- Carries a round mopping pad under a floor robot and turns it. Owners pull it off by hand.
- Datum: the lower end of the drive spindle, pad raised; heights upward.
- Spindle: magnetic stainless steel, hexagon 9 mm across flats, from 0 to 5 mm.
- Chassis: underside at 0.5 mm, with a 17 mm hole round the spindle. The turning hub above ends at 5.3 mm.
- Pad: 110 mm diameter, 3 mm thick, 16 mm hole, glued on below; its wiping face is at −6 mm.
- A second pad turns alongside, centres 112 mm apart.
- Water drips from above, 35.7 mm from the axis, and must reach the pad.
- Load: 3.7 N downward, 0.22 N m peak, 220 rpm.
- Always wet, with floor cleaner. 60,000 a year, two per robot.

Between pad and chassis there are only 3.5 mm. The disc takes 2.2 mm of them and leaves 1.3 mm clear when raised. PA6 with 30% glass keeps so thin a plate stiff. At 108 mm it stays 1 mm inside the pad's edge, which leaves 4 mm between the two hard discs.

A boss of 13.6 mm rises through the chassis hole with a hexagonal socket, 4.9 mm deep and 0.15 mm wider than the spindle. It carries the torque, so whatever holds the disc on has little more to carry than the disc and its wet pad. A 6 × 3 mm magnet does that, glued into a seat under the socket, and the owner just pulls.

Eight slots, 18 × 6 mm, lie along a circle of 35 mm radius. They pass under the dripping water in turn and let it through to the pad. The part has no undercuts and leaves a two-part mould straight.

The model, in CadQuery:

```python
"""Mop disc, with the pad raised. Heights count from the floor; the spindle's lower end, the brief's datum, is at z = 20.5."""

import math
import cadquery as cq

DRAFT = 1
PAD_D = 110
PAD_T = 3
DISC_T = 2.2
MOP_LIFT = 14.5
SPINDLE_HEX = 9
SPINDLE_Z = 20.5
SPINDLE_HEAD = 5

z0, top = MOP_LIFT + PAD_T, SPINDLE_Z + SPINDLE_HEAD - 0.1
bottom = SPINDLE_Z - 4.3
disc_top = z0 + DISC_T
slope = math.tan(math.radians(DRAFT))

# disc with a drafted boss on each side
mop = (
    cq.Workplane("XZ")
    .polyline([
        (0, bottom),
        (10 / 2 - (z0 - bottom) * slope, bottom),
        (10 / 2, z0),
        (PAD_D / 2 - 1, z0),
        (PAD_D / 2 - 1, disc_top),
        (13.6 / 2, disc_top),
        (13.6 / 2 - (top - disc_top) * slope, top),
        (0, top),
    ])
    .close()
    .revolve(360, (0, 0, 0), (0, 1, 0))
)

# the water's way to the pad
slots = (
    cq.Workplane("XY", origin=(0, 0, z0))
    .polarArray(35, 0, 360, 8)
    .slot2D(18, 6, 90)
    .extrude(DISC_T)
)

# spindle socket
socket = (
    cq.Workplane("XY", origin=(0, 0, SPINDLE_Z))
    .polygon(6, 2 * (SPINDLE_HEX + 0.15) / math.sqrt(3))
    .extrude(top - SPINDLE_Z)
)
bore = cq.Workplane("XY", origin=(0, 0, SPINDLE_Z - 3)).circle(6.1 / 2).extrude(3)

result = mop.cut(slots).cut(socket).cut(bore)
```
